Operators slide a lot card into a pocket on top of a wafer-frame rack and pull it out again in gloves.
- Cards: A7, 105 mm wide and 74 long, about 0.3 mm thick; or ID-1, 85.6 x 54 x 0.76 mm, which may go in end on. Either must stay put when the rack is carried and leave an end to grip.
- It sits on a flat 3 mm aluminium cover, opens toward the rack's front, and is fixed for good. The cover may be slotted to suit.
- Room, from the cover's rear edge: 85 mm forward and 130 mm across. Another rack may stand 13 mm above the cover.
- Rinsed with deionised water and blown dry; no loose parts.
- 600 a year.

Two card thicknesses have to be gripped without a separate spring, so the pocket uses a wedge. The roof's rear edge is hemmed under by 185°. The gap between the hem and the cover closes at 5°, from about 1.6 mm to 0.1 mm over 17 mm.

A 0.3 mm card stops about 64 mm in, so an A7 card stands out 10 mm. An ID-1 card end on stops at about 58 mm and stands out 27 mm.

It is laser-cut from 1.5 mm 5052-H32, which takes the tight hem and welds to the cover, then bent. The inside is 113 mm wide for the 105 mm card. At 6.5 mm high it stays well under a rack above. Four tabs, 6 mm wide, reach through the 3 mm cover to be welded from below, which leaves the top clear for cards.

CAD program (build123d, mm):

```python
"""Card holder. A sheet pocket, open to the front. Origin on the cover, under its middle."""

from build123d import *

COVER_T = 3
HOLDER_L = 66
HOLDER_W = 116
HOLDER_H = 6.5
HOLDER_T = 1.5
HOLDER_R = 1.5
TAB_W, REAR_TAB_Y = 6, 47
SIDE_TAB_X = -27
HEM_W, HEM_R, HEM_ANGLE, HEM_L = 80, 1.7, 185, 17  # the card wedges between this hem and the cover
SIDE_TAB_Y = (HOLDER_W - HOLDER_T) / 2
REAR_TAB_X = HOLDER_L / 2 + HOLDER_R + HOLDER_T / 2

top = HOLDER_H - HOLDER_T / 2
folds = [(width, [(x, -SIDE_TAB_Y, z), (x, -SIDE_TAB_Y, top), (x, SIDE_TAB_Y, top), (x, SIDE_TAB_Y, z)])
         for width, x, z in ((HOLDER_L, 0, 0), (TAB_W, SIDE_TAB_X, -COVER_T))]
with BuildPart() as holder:
    # Roof with its side walls and their tabs
    for width, points in folds:
        with BuildLine():
            FilletPolyline(*points, radius=HOLDER_R + HOLDER_T / 2)
        with BuildSketch(Plane(points[0])):
            Rectangle(width, HOLDER_T)
        sweep()
    # Rear tabs
    for y in -REAR_TAB_Y, REAR_TAB_Y:
        with BuildLine():
            FilletPolyline((REAR_TAB_X, y, -COVER_T), (REAR_TAB_X, y, top), (0, y, top), radius=HOLDER_R + HOLDER_T / 2)
        with BuildSketch(Plane((REAR_TAB_X, y, -COVER_T))):
            Rectangle(HOLDER_T, TAB_W)
        sweep()
    # Hem
    with BuildLine(Plane.XZ):
        curl = JernArc((HOLDER_L / 2, top), (1, 0), HEM_R + HOLDER_T / 2, -HEM_ANGLE)
        Line(curl @ 1, curl @ 1 + (curl % 1) * HEM_L)
    with BuildSketch(Plane.YZ.offset(HOLDER_L / 2)), Locations((0, top)):
        Rectangle(HEM_W, HOLDER_T)
    sweep()

result = holder.part
```
